Two coded safety switches watch the doors of an automatic parcel station. One design of holder must serve both places.

- Switch: 60 x 26 mm and 14 mm high, with two M4 threads 26 mm apart in its back and its lead coming out between them.
- Place one: the underside of a 40 mm square steel tube, 70 mm from the switch's centre. The switch's back plane lies within the tube's depth.
- Place two: a 40 mm square steel post. Its flat face is in the plane of the switch's back, and its near edge is 50 mm from the centre. A sliding hatch runs along this post: its flange, 2 mm thick and 38 mm deep, passes between switch and post, 30.5 to 32.5 mm from the centre, with its edge in the plane of the switch's back.
- In both places the row of screws runs parallel to the tube.
- The switch works up to 5 mm from its magnet and is set at 4 mm, so it may not yield by 1 mm under a 100 N knock.
- 200 a year.

Both tubes are steel, so a flat steel tab welded on is the simplest holder. It is laser cut from 6 mm S235 and needs no bend, only one milled groove.

The tab reaches 70 mm from the switch's centre. Under the first tube its end butts against the underside. On the post the same length gives a 20 mm lap.

There a plain tab leaves the hatch no running gap: the edge of its flange would scrape along the tab's face. So a groove 8 mm wide and 1.5 mm deep is milled across that face, 27.5 to 35.5 mm from the switch's centre. The flange runs in it with a gap of 1.5 mm at its edge and 3 mm on each side. The tab is welded on with the groove on the switch's side.

The tab is 50 mm wide. A knock of 100 N at 70 mm gives 7 N m and 7,000 / 300 = 23 MPa. Under the groove 4.5 mm of steel is left, and at its far side, 35.5 mm from the centre, the knock gives 3,550 / 169 = 21 MPa. The switch moves by about 0.07 mm, well within the 1 mm allowed.

Two 4.5 mm holes take the screws from behind, and a 9 mm hole between them lets the lead through. The tab runs 15 mm past the centre, which backs the switch's full 26 mm width.

The model, in CadQuery:

```python
"""Switch lug."""

import cadquery as cq

LUG_T = 6
FITTING_SCREWS = [(13, 0), (-13, 0)]  # the switch's two M4 from behind, the lead between them
GUARD_REACH = 70
FLANGE_AT, GROOVE_W, GROOVE_DEPTH = 31.5, 8, 1.5  # the hatch's flange runs in the groove
CENTRE = [(0, 0)]

result = (
    cq.Workplane("XY")
    .moveTo(0, (GUARD_REACH - 15) / 2)
    .rect(50, GUARD_REACH + 15)
    .extrude(-LUG_T)
    .moveTo(0, FLANGE_AT)
    .rect(50, GROOVE_W)
    .cutBlind(-GROOVE_DEPTH)
    .pushPoints(FITTING_SCREWS)
    .hole(4.5)
    .pushPoints(CENTRE)
    .hole(9)
)
```
